- Soft lip along one long side of a suction face that picks up single book leaves. It must seal against paper that isn't flat and leave no mark.
- The face is 70 × 150 mm. Datum: its back plane.
- Along each edge runs a ramp 5 mm wide that climbs outward at 30 degrees, starting 1.2 mm above the datum. The lip is stuck to it.
- Ribs on the face reach 4 mm above the datum. The lip must touch the paper well before they do.
- Similar lips on the short sides meet this one at the corners.
- Two per machine and a worn one is simply replaced: 120 a year, plus spares. It is seen by cameras, so it must be dark.

Rubber soft enough for this would drag on the paper and might stain it. I use black PET film, 0.2 mm thick, which slides and springs back.

The strip is 16 mm wide: 5 mm are stuck to the ramp and 11 mm stand free. At 30 degrees its edge rises 8 mm, to about 9 mm above the datum, so it meets the leaf some 5 mm before the ribs. Bent as a flap 11 mm long, the whole side gives way at roughly 1 N per mm, gentle enough for a single leaf.

Leaning outward, the lip must grow longer toward its edge or the corners would gape. So the blank is a trapezoid, 140.7 mm at the root and 168.5 mm at the edge, which leaves only a fine gap at each mitre. The outer corners are rounded at 1 mm, so that they can't catch a page. A laser cuts it from flat film without any tool.

CAD program (FreeCAD, mm):

```python
"""Side skirt: the lip as a flat blank. The origin is the middle of its root edge, which sits at the foot of the ramp, 1.2 above the face's back plane; y runs to the free edge."""

from math import cos, radians
import FreeCAD as App
import Part
from FreeCAD import Vector

FACE = (70, 150, 2.5)
SKIRT_T, SKIRT_W, SKIRT_FLARE, SKIRT_ROOT = 0.2, 16, 30, (5, 1.2)  # the skirts lean outward and stand 5 above the ribs; all four together give way at about 3 N a mm

RAMP = SKIRT_ROOT[0] * cos(radians(SKIRT_FLARE))
edge = FACE[1]

root = edge / 2 - RAMP - 0.3
tip = root + SKIRT_W * cos(radians(SKIRT_FLARE))

corners = [Vector(-root, 0, 0), Vector(root, 0, 0), Vector(tip, SKIRT_W, 0), Vector(-tip, SKIRT_W, 0)]
film = Part.Face(Part.makePolygon(corners + corners[:1])).extrude(Vector(0, 0, SKIRT_T))
tips = [e for e in film.Edges if e.CenterOfMass.y > SKIRT_W - 0.01 and abs(e.CenterOfMass.x) > root]
film = film.makeFillet(1, tips)

result = film
Part.show(result)
```
